This part joins the swinging tower of a microplate robot to its pivot. Coordinates in mm start at the pivot axis, x along the arm.

Below: a 56 mm pulley hub, four M4 screws on a 42 mm circle at 45° to x, and a 24.96 mm spigot that with its bush stands 12 mm above the hub. The pulley's 114 mm toothed rim ends 1.5 mm below the hub's top.

Above: a mast with M4 threads at (60, 36), (0, 36), (-64, 25) and (-64, -10); a 12 mm square post, M4 at (66, -36); a 20 mm rubber stop at (35, 0).

At (-33, 0) the lift screw's lower bearing, 22 x 7 mm with a 12.5 mm inner ring, sits level with the bush's top. It arrives pressed on the screw and takes 92 N downward.

A fixed collar, 172 mm inside, surrounds it. Make 400 a year.

The disc has to tie pivot, mast and lift screw together. It is laser-cut from 12 mm aluminium 6061-T6. Both bores are then cut in one set-up, so that screw and pivot stand parallel, and it is anodised black.

- Thickness: 12 mm brings the top level with the spigot's bush. It holds the 7 mm bearing seat and leaves a 5 mm ledge under it for the 92 N.
- Diameter: the post's far corner lies 83.4 mm from the axis, so the disc is 168 mm across. That leaves at least 2 mm to the collar.
- Bearing seat: 22.02 mm, so the outer ring slides in with retaining compound and no pressing force passes the balls. The 16 mm hole below clears the inner ring.
- Mast and post holes: countersunk from below. The one at (0, 36) lies over the pulley, where a raised M4 head wouldn't pass the 1.5 mm gap.
- Centre bore: 25 mm, to centre it on the spigot.

CAD program (FreeCAD, mm):

```python
"""Turntable."""

import FreeCAD as App
import Part
from FreeCAD import Vector
from math import sqrt

SLIP = 0.02
BIG_BEARING, SMALL_BEARING = (25, 32, 47, 12), (8, 12.5, 22, 7)  # 6005 and 608: bore, inner ring, outside, width
RELIEF_D = 16  # behind a 608, clear of its inner ring
SMALL_SEAT_D = SMALL_BEARING[2] + SLIP  # the 608s are pressed on the lead screw first; their outer rings then slide in, with retaining compound
FLANGE_PCD = 42
SHELL_WALL = 3
FLAT_X = 75
TABLE_D = 168
TABLE_T = 12
MAST_X = -68
MAST_Y = 40
MAST_FEET = [(60, MAST_Y - 4), (0, MAST_Y - 4), (MAST_X + 4, 25), (MAST_X + 4, -10)]
SHELL_Y = 36
SHELL_POST = 12
SCREW_X = -33
CLEAR = {2: 2.4, 2.5: 2.9, 3: 3.4, 4: 4.5}
SINK = {2: 4.4, 3: 6.3, 4: 9.4}
Z = Vector(0, 0, 1)


def level(points, z):
    return [Vector(x, y, z) for x, y in points]


def square(pitch):
    return [(i * pitch / 2, j * pitch / 2) for i in (-1, 1) for j in (-1, 1)]


def drill(points, out, d, depth):
    return [Part.makeCylinder(d / 2, depth, p, -out) for p in points]


def sink(points, out, d, depth):
    """Clearance holes, countersunk for ISO 7046 heads."""
    heads = [Part.makeCone(SINK[d] / 2, d / 2, (SINK[d] - d) / 2, p, -out) for p in points]
    return drill(points, out, CLEAR[d], depth) + heads


FLANGE_XY = square(FLANGE_PCD / sqrt(2))
SHELL_POST_XY = (FLAT_X - SHELL_WALL - SHELL_POST / 2, -SHELL_Y)

holes = [Part.makeCylinder(BIG_BEARING[0] / 2, TABLE_T)]
holes += drill([Vector(SCREW_X, 0, TABLE_T)], Z, SMALL_SEAT_D, SMALL_BEARING[3])
holes += drill([Vector(SCREW_X, 0, TABLE_T)], Z, RELIEF_D, TABLE_T)
holes += drill(level(FLANGE_XY, TABLE_T), Z, CLEAR[4], TABLE_T)
holes += sink(level([*MAST_FEET, SHELL_POST_XY], 0), -Z, 4, TABLE_T)

table = Part.makeCylinder(TABLE_D / 2, TABLE_T)
for hole in holes:
    table = table.cut(hole)

result = table.removeSplitter()
Part.show(result)
```
